The servo's middle case carries motor, potentiometer and board below, gears above. Millimetres, z from the sole, y from mid-length; 5,000 a year.

- Outline 40.5×20.5, R1.6, z 3.6–12.7; M2 screws at (±7.75, ±18).
- Top case pocket 38.6×18.1, R2.6, bevelled 2.05 off the screws; cover lugs 0.6 high, 1.99 off.
- Output bearing, y −10.5: bore 5, z 16.2–19.2, 190 N sideways, 3 mm shaft through it.
- Centre pin, y 0: 4 mm bush, flange on z 14.6.
- Far pin, y 8.4: 2 mm, foot z 17.4; its gear, bored 6.6, rests on z 19.4.
- Motor, y 7.65: 16×12, face z 13.1; 3.54 pinion to z 16.2 drives a 12.96 wheel round the centre pin.
- Potentiometer, y −10.5: 13×10×4.2, corners R1, same face. Both: 4×0.9 pilots, M1.6 threads at x ±5, 1.5 toward +y.
- Board 18.2×16.8×0.8, underside z 4.4, front y −17.6, bevelled there 2.1 off the screws; back corners R1.5.
- Lead grommet at −y: neck 6.1×3.3, squeezed into a 6×3.2 notch, z 3.05; inner flange 9×1.5.

Every shaft is located by this piece, so I mill it from 6061-T6 and anodise it. The bay is cut from below; deck, posts and spigot are cut in one holding, which keeps the axes of the output and both pins true to each other.

The deck is 1.5 mm thick and rises into the top case's pocket as a spigot, with 0.02 mm of play a side. Below it the bay narrows to 16.2 mm, which leaves 0.9 mm of wall behind the spigot.

The output post is 6 mm thick, steps down to a 5 mm journal and has a 3.2 mm hole for the shaft. At its foot 190 N × 3.1 mm gives about 30 MPa.

The far pin stands almost over the motor, so its post bridges the pinion. The motor's pilot hole runs on up to z 16.6 to make room. A flat 1.6 mm from the pin's axis opens that hole to the wheel and clears its tips by 0.3 mm. The post is 6 mm across, 0.3 mm clear inside the gear. The board rests against a ledge at z 5.2.

The model, in CadQuery:

```python
"""Middle case."""

from math import sqrt
import cadquery as cq

LENGTH = 40.5
WIDTH = 20.5
CORNER_R = 1.6
LOWER_SEAM = 3.6
UPPER_SEAM = 12.7
SEAM_BREAK = 0.1
OUTPUT_Y = -10.5
SCREW_X, SCREW_Y = 7.75, 18
SCREWS = [(i * SCREW_X, j * SCREW_Y) for i, j in ((-1, -1), (1, -1), (1, 1), (-1, 1))]
SCREW_HOLE_D = 2.2


class Teeth:
    def __init__(self, module, count, shift, backlash, angle=20):
        self.module = module
        self.count = count
        self.shift = shift
        self.backlash = backlash
        self.angle = angle

    @property
    def pitch_d(self):
        return self.module * self.count

    @property
    def tip_d(self):
        return self.module * (self.count + 2 + 2 * self.shift)

    @property
    def root_d(self):
        return self.module * (self.count - 2.5 + 2 * self.shift)


def stage(module, pinion, wheel, backlash, shift=0.4, pinion_share=0.01):
    """The wheel, whose tips are the wider, takes most of a loose mesh's backlash."""
    return Teeth(module, pinion, shift, pinion_share), Teeth(module, wheel, -shift, round(backlash - pinion_share, 3))


def centres(a, b):
    return (a.pitch_d + b.pitch_d) / 2


MOTOR_PINION, WHEEL_1 = stage(0.3, 9, 42, 0.05)  # the finest hob
PINION_2, WHEEL_3 = stage(0.4, 10, 32, 0.02)
PINION_3, OUTPUT_WHEEL = stage(0.5, 10, 32, 0.02)
CENTRE_Y = OUTPUT_Y + centres(PINION_3, OUTPUT_WHEEL)
FAR_Y = CENTRE_Y + centres(PINION_2, WHEEL_3)
MOTOR_Y = CENTRE_Y + centres(MOTOR_PINION, WHEEL_1)
WHEEL_3_Z = 21.7
PINION_2_W = 2.4
PINION_2_STUB, PINION_3_STUB = 2.0, 2.1  # both stand 0.2 out of their wheels and take the thrust
GEAR_TOP_Z = WHEEL_3_Z + PINION_3_STUB
LEAD_IN = 0.3
REAMED, CHIP_ROOM = 0.1, 0.5  # what a reamer takes off, and how much deeper the drill goes
PIN_D = 2  # the gear pins take the smallest reamer
FAR_PIN_L = 8.5
PIN_TOP_Z = 25.9
FAR_POST_Z = GEAR_TOP_Z - PINION_2_W - PINION_2_STUB
DECK_BUSH_D = 4
LOWER_BEARING = (5, 11, 3)
LOWER_BEARING_Z = 16.2
POST_JOURNAL_D = LOWER_BEARING[0] - 0.015
GEAR_ROOM_W, GEAR_ROOM_L, GEAR_ROOM_OFF, ROOM_R = 18.1, 38.6, 2.05, 2.6
DECK_UNDER, DECK_Z, SPIGOT_PLAY = 13.1, 14.6, 0.02
POST_D, POST_FLAT, POST_HOLE_D = 6, 1.6, 3.2
PINION_ROOM_Z = 16.6
PILOT_D = 4
PILOTS = [(MOTOR_Y, PINION_ROOM_Z), (OUTPUT_Y, DECK_Z)]
BAY_W, BAY_L, BAY_OFF, BAY_Z = 17.3, 37.3, 1.95, 11.7  # room for motor and board
NECK_W, NECK_OFF = 16.2, 3  # it narrows under the spigot
WALL = 1
SMALL_R = 1.5
DECK_SCREW_X, DECK_SCREW_OFF = 5, 1.5  # each pair lies to one side of its axis, so motor and potentiometer fit one way round only
DECK_HOLE_D, DECK_SINK_D, DECK_SINK_H = 1.8, 3.5, 0.4
FACE_HOLES = [(i * DECK_SCREW_X, DECK_SCREW_OFF) for i in (-1, 1)]
DECK_SCREWS = [(x, axis + y) for axis in (MOTOR_Y, OUTPUT_Y) for x, y in FACE_HOLES]
MOTOR_D = 16
BOARD_Z, BOARD_T, BOARD_PLAY = 4.4, 0.8, 0.15
BOARD_BACK = -0.8
LEAD_Z = 3.05
NOTCH_W, NOTCH_H = 6, 3.2
KEEPER_SLOT_L, KEEPER_SLOT_W, KEEPER_SLOT_R = 9.7, 1.7, 0.8  # the grommet's inner flange stands in this slot, and can't fold back under a pull


def both_sides(right):
    return [*right, *((-x, y, r) for x, y, r in reversed(right))]


def oblong(width, length, r):
    return both_sides([(width / 2, -length / 2, r), (width / 2, length / 2, r)])


def bevelled_end(width, end, off_screw, r):
    """The right-hand corners of a room's near end, bevelled to pass off_screw from the screw's axis."""
    reach = SCREW_X + SCREW_Y - off_screw * sqrt(2)
    return [(reach - end, -end, r), (width / 2, width / 2 - reach, r)]


def far_end(near):
    return [(x, -y, r) for x, y, r in reversed(near)]


def octagon(width, length, off_screw, r):
    near = bevelled_end(width, length / 2, off_screw, r)
    return both_sides(near + far_end(near))


def shifted(corners, by):
    return [(x, y + by, r) for x, y, r in corners]


BODY = oblong(WIDTH, LENGTH, CORNER_R)
SPIGOT = octagon(GEAR_ROOM_W - 2 * SPIGOT_PLAY, GEAR_ROOM_L - 2 * SPIGOT_PLAY, GEAR_ROOM_OFF + SPIGOT_PLAY, ROOM_R)
BAY = octagon(BAY_W, BAY_L, BAY_OFF, ROOM_R)
NECK = both_sides([*bevelled_end(NECK_W, GEAR_ROOM_L / 2 - WALL, NECK_OFF, ROOM_R), (NECK_W / 2, MOTOR_Y + NECK_W / 2, MOTOR_D / 2)])
REBATE = both_sides([*bevelled_end(WIDTH - 2 * WALL, LENGTH / 2 - WALL, BAY_OFF, SMALL_R), (WIDTH / 2 - WALL, BOARD_BACK + BOARD_PLAY, SMALL_R)])
KEEPER_SLOT = shifted(oblong(KEEPER_SLOT_L, KEEPER_SLOT_W, KEEPER_SLOT_R), WALL + (KEEPER_SLOT_W - LENGTH) / 2)


def outline(corners):
    """A sketch through corners, each rounded to its own radius."""
    points = [corner[:2] for corner in corners]
    sketch = cq.Sketch().polygon([*points, points[0]])
    for x, y, r in corners:
        sketch = sketch.reset().vertices(cq.selectors.NearestToPointSelector((x, y, 0))).fillet(r)
    return sketch.reset()


def prism(corners, bottom, top):
    return cq.Workplane(origin=(0, 0, bottom)).placeSketch(outline(corners)).extrude(top - bottom)


def rod(y, d, start, end):
    """A cylinder round the axis at y."""
    return cq.Workplane(origin=(0, y, start)).circle(d / 2).extrude(end - start)


def is_rim(edge, z, d, y):
    """Whether edge is the circle of diameter d at height z, round the axis at y."""
    return (
        edge.geomType() == "CIRCLE"
        and abs(edge.radius() - d / 2) < 1e-4
        and (edge.Center() - cq.Vector(0, y, z)).Length < 1e-4
    )


case = prism(BODY, LOWER_SEAM, UPPER_SEAM).faces("<Z").edges().chamfer(SEAM_BREAK)

# the gear deck rises into the top case as its spigot
case = case.union(prism(SPIGOT, UPPER_SEAM, DECK_Z).faces(">Z").edges().chamfer(LEAD_IN))

# post for the lower bearing
post_top = LOWER_BEARING_Z + LOWER_BEARING[2]
case = case.union(rod(OUTPUT_Y, POST_D, DECK_Z, LOWER_BEARING_Z))
case = case.union(rod(OUTPUT_Y, POST_JOURNAL_D, DECK_Z, post_top).faces(">Z").edges().chamfer(LEAD_IN))

# post for the far pin: it bridges the motor pinion, and its flat clears gear 1
flat = (
    cq.Workplane(origin=(0, FAR_Y - POST_FLAT - POST_D / 2, DECK_Z))
    .rect(POST_D, POST_D)
    .extrude(FAR_POST_Z - DECK_Z)
)
case = case.union(rod(FAR_Y, POST_D, DECK_Z, FAR_POST_Z).cut(flat))

# room for motor, potentiometer, board and grommet
for corners, z in ((REBATE, BOARD_Z + BOARD_T), (KEEPER_SLOT, BOARD_Z + BOARD_T), (BAY, BAY_Z), (NECK, DECK_UNDER)):
    case = case.cut(prism(corners, LOWER_SEAM, z))
case = case.cut(cq.Workplane(origin=(0, -LENGTH / 2, LEAD_Z)).box(NOTCH_W, 4 * WALL, NOTCH_H))

# pilots of motor and potentiometer, bush seat, pin hole and screw holes
pilots = [hole for y, z in PILOTS for hole in ((y, PILOT_D, z - CHIP_ROOM), (y, PILOT_D - REAMED, z))]
for y, d, z in (*pilots, (OUTPUT_Y, POST_HOLE_D, post_top), (CENTRE_Y, DECK_BUSH_D, DECK_Z)):
    case = case.cut(rod(y, d, DECK_UNDER, z))
case = case.cut(rod(FAR_Y, PIN_D, FAR_POST_Z, PIN_TOP_Z - FAR_PIN_L))
case = case.cut(rod(FAR_Y, PIN_D - REAMED, FAR_POST_Z, PINION_ROOM_Z))
mouths = [(DECK_UNDER, PILOT_D, MOTOR_Y), (DECK_UNDER, PILOT_D, OUTPUT_Y), (DECK_Z, DECK_BUSH_D, CENTRE_Y), (FAR_POST_Z, PIN_D, FAR_Y)]
case = case.edges().filter(lambda e: any(is_rim(e, *mouth) for mouth in mouths)).chamfer(LEAD_IN)
case = (
    case.copyWorkplane(cq.Workplane(origin=(0, 0, DECK_Z)))
    .pushPoints(DECK_SCREWS)
    .cboreHole(DECK_HOLE_D, DECK_SINK_D, DECK_SINK_H)
)
case = (
    case.copyWorkplane(cq.Workplane(origin=(0, 0, UPPER_SEAM)))
    .pushPoints(SCREWS)
    .hole(SCREW_HOLE_D)
)

result = case
```
